A plate is needed to close the top of each of four towers under a microscope platform and to carry a roller slide, 100 mm square, on its upper face. Measured from the plate's centre, four 25 mm round posts stand below it at (±25, ±25) mm, each with an M6 thread 19 mm deep for a 20 mm cap screw, and the slide lies flat on top, held by two M6 screws at (±25, 0) that reach 7.5 mm down; accessories should also find an M6 thread in two opposite edges. One tower may carry 223 N and take a 250 N side push 41 mm above the plate, the four towers must match in height, so thickness counts to 0.02 mm, the surroundings are wiped with water and 70% ethanol, and the yearly need is 400.

The slide needs a flat seat and the posts need to be held square, so this is a solid plate, 76 x 76 x 12 mm. It is milled from 6061-T6: outline and holes from above, then faced to thickness, which holds the 0.02 mm. It is black anodised.

- **Outline:** the posts reach 37.5 mm from the centre lines, so 76 mm covers them fully.
- **Post screws:** their heads are 6 mm high and sit in 7 mm counterbores, clear of the slide. That leaves 5 mm of plate under each head and puts 15 mm of screw into a post.
- **Slide screws:** M6 threads run right through at (±25, 0). Three more lie at the centre and at (0, ±25).
- **Edge threads:** M6, 14 mm deep, set 12.5 mm off the centre line. On the centre line they would run into the slide's threads.

Four 16 mm holes at (±12.5, ±12.5) also pass through the plate.

The part in CadQuery (millimetres):

```python
"""Tower top."""

import cadquery as cq

GRID = 25
M3 = 3
M4 = 4
M6 = 6
CLEAR = {M3: 3.4, M4: 4.3, M6: 6.6}
CBORE = {M3: 6, M6: 11.1}
TOWER_W = 76
TOWER_T = 12
TOWER_CBORE_DEEP = 7
ACCESS_D = 16
TOP_TAP = 14
TOP_TAP_Y = GRID / 2
SIGNS = (-1, 1)
CORNERS = [(a * GRID, b * GRID) for a, b in ((-1, -1), (1, -1), (1, 1), (-1, 1))]
ALONG, ACROSS = [(s * GRID, 0) for s in SIGNS], [(0, s * GRID) for s in SIGNS]
TOP_TAPS = [*ALONG, (0, 0), *ACROSS]
TOP_ACCESS = [(x / 2, y / 2) for x, y in CORNERS]


def side_holes(plate, deep, y=0):
    """Tapped holes for accessories in two edges of a tower plate."""
    for s in SIGNS:
        hole = (
            cq.Workplane("YZ", origin=(s * TOWER_W / 2, s * y, TOWER_T / 2))
            .circle(M6 / 2)
            .extrude(-s * deep)
        )
        plate = plate.cut(hole)
    return plate


top = (
    cq.Workplane("XY")
    .box(TOWER_W, TOWER_W, TOWER_T, centered=(True, True, False))
    .faces(">Z")
    .workplane(origin=(0, 0, 0))
    .pushPoints(CORNERS)
    .cboreHole(CLEAR[M6], CBORE[M6], TOWER_CBORE_DEEP)
)
for points, d in ((TOP_ACCESS, ACCESS_D), (TOP_TAPS, M6)):
    top = top.faces(">Z").workplane(origin=(0, 0, 0)).pushPoints(points).hole(d)
top = side_holes(top, TOP_TAP, TOP_TAP_Y)

result = top
```
